Each core of a stepper rotor is a pack of toothed sheets, and this is the sheet that ends the pack against a magnet. Four per motor, 400,000 a year.

From the shaft axis: the shaft's seat is 5.06 h6 and must grip the sheet. The stator bore is 26.06 mm, its teeth are at 7.2 degree pitch, and the air gap is 0.08 mm. On one side the neighbouring sheet presents four pegs, 1.52 mm across and 0.25 mm high, on an 8.5 mm radius at 45 degrees to the x axis. On the other side a brittle ring magnet, 21.5 mm by 11.6 mm, must lie flat.

During pressing, five fixture pins of just under 1.5 mm run through the pack on a 5 mm radius, the first on the x axis. Beyond the magnet lies the same core turned over about x. Its teeth must then stand half a pitch away. The field alternates at up to 500 Hz.

This sheet has to take its neighbour's pegs without passing them on to the magnet. It is therefore pierced right through at the four peg places, 1.5 mm across. The pegs fill half of its 0.5 mm thickness and grip by 0.02 mm, and the magnet's side stays flat.

M400-50A in 0.5 mm sheet suits 500 Hz, and a progressive die suits the number. The outside is 25.9 mm, with 50 teeth between grooves 0.75 mm deep. These are finished sizes: the die leaves stock on the outside, and the teeth are ground true once the cores are on the shaft, as blanked edges alone would not run true enough in a 0.08 mm gap.

The grooves start a quarter pitch, 1.8 degrees, from the x axis. Turned over, they lie a quarter pitch on the other side, so the two cores stand half a pitch apart with a single tooth pattern. The five 1.5 mm pin holes are 72 degrees apart, exactly ten teeth, so any hole may take any pin.

The 5.03 mm H7 bore is 0.01 to 0.03 mm tight on the shaft. It is pierced undersize and reamed to H7 once the core is stacked.

The part in build123d (millimetres):

```python
"""Rotor end lamination."""

from functools import cache
from math import cos, radians, sin
from build123d import *

SHEET = 0.5
ROTOR_D = 25.9
ROTOR_TEETH = 50
GROOVE_W, GROOVE_ROOT, GROOVE_DEPTH = 0.94, 0.7, 0.75  # between the teeth
LOCK_D, LOCK_H, LOCK_GRIP = 1.5, 0.25, 0.02  # half-sheared pegs that lock sheet to sheet
CORE_BORE, CORE_LOCK_R = 5.03, 8.5  # the bore passes over the bearing seat
INDEX_PINS, INDEX_R, INDEX_D = 5, 5, 1.5  # a fixture's pins run through the whole pack: they set the cores' offset and centre the magnets
TOOTH_ANGLE = 360 / ROTOR_TEETH
LOW = (Align.CENTER, Align.CENTER, Align.MIN)


def turned(point, angle):
    c, s = cos(radians(angle)), sin(radians(angle))
    return (point[0] * c - point[1] * s, point[0] * s + point[1] * c)


ROTOR_LOCKS = [turned((CORE_LOCK_R, 0), 45 + 90 * k) for k in range(4)]
INDEX_POINTS = [turned((INDEX_R, 0), 360 / INDEX_PINS * k) for k in range(INDEX_PINS)]  # ten teeth apart, so that any hole may take any pin
ROTOR_GROOVES = [TOOTH_ANGLE * (k + 0.25) for k in range(ROTOR_TEETH)]


def groove(way):
    """The gap between two teeth, from a face at x = 0 into the iron on that side."""
    flare = (GROOVE_W - GROOVE_ROOT) / 2
    side = [(-way * GROOVE_DEPTH, way * (GROOVE_W / 2 + flare)), (way * GROOVE_DEPTH, way * GROOVE_ROOT / 2)]
    return [(x, -y) for x, y in side] + side[::-1]


@cache
def rotor_outline():
    with BuildSketch() as outline:
        Circle(ROTOR_D / 2)
        with Locations(*[Rot(Z=angle) * Pos(ROTOR_D / 2, 0) for angle in ROTOR_GROOVES]):
            Polygon(*groove(-1), align=None, mode=Mode.SUBTRACT)
        Circle(CORE_BORE / 2, mode=Mode.SUBTRACT)
        with Locations(*INDEX_POINTS):
            Circle(INDEX_D / 2, mode=Mode.SUBTRACT)
    return outline.sketch


outline = rotor_outline()
locks = ROTOR_LOCKS
end = True

with BuildPart() as sheet:
    extrude(outline, amount=SHEET)
    with Locations(*locks):
        Cylinder(LOCK_D / 2, SHEET if end else LOCK_H, align=LOW, mode=Mode.SUBTRACT)
    if not end:
        with Locations(*[(x, y, SHEET) for x, y in locks]):
            Cylinder((LOCK_D + LOCK_GRIP) / 2, LOCK_H, align=LOW)

result = sheet.part
```
